Two output shafts a year, for the gearboxes of a ramming robot.

Datum: the gearbox's mounting face, z outward. Along z:

- -75 to -63: bearing 6004, bore 20
- -63 to -60: loose spacer
- -60 to -32: gear, bore 20, key 6 x 6 x 25
- -16 to -4: bearing 6005, bore 25
- -3.5 to 3.5: lip seal for 25 mm
- 6 to 29.5: wheel hub, bore 20, key 6 x 6 x 20, pulled on by a washer and an M8 bolt in the shaft's end

Gear and 6005 each need a shoulder; the bearing's inner ring is 32 mm outside.

The shaft turns at 180 rpm and passes up to 31.5 N m. The wheel's load acts at z = 85: 1,800 N when the robot lands on one wheel. The gearbox is greased; arena dust reaches the seal from outside.

The landing decides the steel. At the hub's keyway, 78 mm from the wheel's load, bending is 1,800 x 0.078 = 140 N m. The 20 mm section, less keyway and bolt hole, has about 630 mm³, so the stress is near 220 MPa. Blows repeat, so I choose 42CrMo4.

The shaft is turned from bar. A 31 mm collar between z = -32 and -16 is the shoulder for gear and bearing alike, and stays just inside the bearing's 32 mm inner ring. The step from 25 to 20 mm at z = 6 stops the hub. Its inner corner lies just where the landing bends the hub's seat most: 1,800 x 0.079 = 142 N m. Repeated blows could start a crack in a sharp corner there, so it has a radius of 0.4 mm, which fits under the 0.5 mm chamfer of the hub's bore. The collar's two inner corners need a radius too. The landing's bending is 1,800 x 0.095 = 171 N m at the middle of the 6005 and falls to nothing at the 6004, 59 mm further in; at the gear's shoulder, 37 mm from the 6004, it is still 171 x 37 / 59 = 107 N m, again on 20 mm. So both these corners have 0.4 mm as well: the gear's bore has a 0.5 mm chamfer, and the 6005's inner ring clears a radius of 0.6 mm.

The bearing seats are ground 0.01 mm over size for a press fit. The hub's seat is 0.02 mm under, so the hub slides on. The seal's land is hardened, because dust under the lip wears it.

The shaft ends at z = 28.5, 1 mm inside the hub, so the washer clamps the hub and not the shaft. The M8 thread is 18 mm deep. Both keyways are 3.5 mm deep.

CAD program (FreeCAD, mm):

```python
"""Wheel shaft."""

import FreeCAD as App
import Part
from FreeCAD import Vector

RIM_W = 96
RIM_T = 2.5
WHEEL_Y = 332
FOOT_Y = 247
HUB_START = 6
HUB_PILOT = 3
HUB_RECESS = (28, 8)
B6004 = (20, 42, 12)
B6005 = (25, 47, 12)
GEAR_KEY = (6, 25)
HUB_KEY = (6, 20)
KEY_IN_SHAFT = {5: 3, 6: 3.5}
BOX_Z = -63
WORM_FLOOR = -16
FACE_W = 16
GEAR_HUB_L = 12
SPACER_L = 3
COLLAR_D = 31
EDGE = 0.5
CORNER_R = 0.4  # in the inner corners, against cracks; gear, bearing and hub clear it
TIGHT = 0.01
WHEEL_Z = WHEEL_Y - FOOT_Y
HUB_FACE = WHEEL_Z - RIM_W / 2 - RIM_T
HUB_END = HUB_FACE + HUB_PILOT
HUB_SEAT = HUB_END - HUB_RECESS[1]
GEAR_Z = BOX_Z + SPACER_L  # the output gear's inner face
GEAR_SHOULDER = GEAR_Z + FACE_W + GEAR_HUB_L
SHAFT_END = HUB_SEAT - 1  # the end washer clamps the hub, not the shaft
GEAR_KEY_Z = (GEAR_Z + GEAR_SHOULDER) / 2
HUB_KEY_Z = (HUB_START + SHAFT_END) / 2


def stepped(steps, edge=EDGE):
    """Half the section of a turned piece from (diameter, z from, z to), as (r, z); each outer corner is chamfered."""
    points = [(0, steps[0][1])]
    for k, (diameter, low, high) in enumerate(steps):
        r = diameter / 2
        points += [(r - edge, low), (r, low + edge)] if k == 0 or steps[k - 1][0] < diameter else [(r, low)]
        points += [(r, high - edge), (r - edge, high)] if k == len(steps) - 1 or steps[k + 1][0] < diameter else [(r, high)]
    return points + [(0, steps[-1][2])]


def half_section(points):
    corners = [Vector(r, 0, z) for r, z in points]
    return Part.Face(Part.makePolygon(corners + corners[:1]))


def keyway_in_shaft(diameter, key, z):
    x = diameter / 2 - KEY_IN_SHAFT[key[0]]
    r = key[0] / 2
    end = key[1] / 2
    a, b = Vector(x, -r, z - end + r), Vector(x, -r, z + end - r)
    c, d = Vector(x, r, z + end - r), Vector(x, r, z - end + r)
    seat = Part.Wire([
        Part.LineSegment(a, b).toShape(),
        Part.Arc(b, Vector(x, 0, z + end), c).toShape(),
        Part.LineSegment(c, d).toShape(),
        Part.Arc(d, Vector(x, 0, z - end), a).toShape(),
    ])
    return Part.Face(seat)


SHAFT_STEPS = [(B6004[0] + TIGHT, BOX_Z - B6004[2] + 0.5, GEAR_SHOULDER), (COLLAR_D, GEAR_SHOULDER, WORM_FLOOR), (B6005[0] + TIGHT, WORM_FLOOR, HUB_START),
               (B6004[0] - 0.02, HUB_START, SHAFT_END)]
END_THREAD, END_DRILL, END_SINK = 18, 23, 9  # M8 in the wheel shaft

shaft = half_section(stepped(SHAFT_STEPS)).revolve(Vector(0, 0, 0), Vector(0, 0, 1), 360)
circles = [e for e in shaft.Edges if isinstance(e.Curve, Part.Circle)]
corners = [min((e for e in circles if abs(e.Curve.Center.z - z) < 0.1), key=lambda e: e.Curve.Radius)
           for z in (GEAR_SHOULDER, WORM_FLOOR, HUB_START)]
shaft = shaft.makeFillet(CORNER_R, corners)
for key, z in ((GEAR_KEY, GEAR_KEY_Z), (HUB_KEY, HUB_KEY_Z)):
    shaft = shaft.cut(keyway_in_shaft(B6004[0], key, z).extrude(Vector(key[0], 0, 0)))

top = Vector(0, 0, SHAFT_END)
down = Vector(0, 0, -1)
shaft = shaft.cut(Part.makeCylinder(4, END_THREAD, top, down))
shaft = shaft.cut(Part.makeCone(END_SINK / 2, 0, END_SINK / 2, top, down))
shaft = shaft.cut(Part.makeCylinder(3.4, END_DRILL, top, down))

result = shaft
Part.show(result)
```
